Needed: the driven belt pulley of a liner rewinder, which is also the middle plate of its slipping clutch.

- Motor: 300 rpm, with a flanged 20-tooth HTD 5M pulley for a 9 mm belt. Its axis is 139.5 mm away and can move 2.5 mm.
- The 50 mm winding mandrel must keep up with liner at 250 mm/s when it is empty.
- Two friction discs, 76 mm across, press on the pulley's flat sides with 22 N. It must run free on the shaft between them.
- It turns on a bought bronze bush, 15 x 19 x 10 mm, on a 15 mm shaft.
- Torque through the clutch: 0.6 N m at most.
- The cover leaves room for 110 mm across, belt included.
- 150 a year.

Speed sets the tooth count. An empty 50 mm mandrel needs 95 rpm for 250 mm/s, so the pulley may have at most 62 teeth. With 56 it turns at 107 rpm, 12% faster than needed, and the clutch slips away the difference. A standard 95-tooth belt then fits the 139.5 mm centres.

The rim is 88 mm across. Even the tooth roots, at 83.6 mm, lie outside the 76 mm friction discs, so both sides are flat out to the discs' edges.

The pulley is a plain 12 mm disc of 6061 without flanges. The motor's pulley has them and keeps the 9 mm belt in line, and flanges here would get in the way of milling the rim. The 19 mm bore takes the bronze bush by a press fit, with a lead-in at one side. At 10 mm the bush stays below both friction faces.

Each tooth gap begins as a 3.3 mm drilled hole, and milling the rim opens it.

CAD program (CadQuery, mm):

```python
"""Clutch pulley."""

from math import pi
import cadquery as cq

BELT_PITCH = 5
PITCH_LINE = 0.57
TOOTH_GAP_D = 3.3
TOOTH_DEPTH = 2.2
PULLEY_TEETH = 56
PULLEY_W = 12
PULLEY_BUSH_D = 19

PULLEY_D = round(PULLEY_TEETH * BELT_PITCH / pi - 2 * PITCH_LINE, 1)

pulley = (
    cq.Workplane("XY")
    .circle(PULLEY_D / 2)
    .circle(PULLEY_BUSH_D / 2)
    .extrude(PULLEY_W)
    .faces(">Z")
    .edges(cq.selectors.RadiusNthSelector(0))
    .chamfer(0.5)
)

tooth_gaps = (
    cq.Workplane("XY")
    .polarArray(PULLEY_D / 2 - TOOTH_DEPTH + TOOTH_GAP_D / 2, 0, 360, PULLEY_TEETH)
    .circle(TOOTH_GAP_D / 2)
    .extrude(PULLEY_W)
)

result = pulley.cut(tooth_gaps)
```
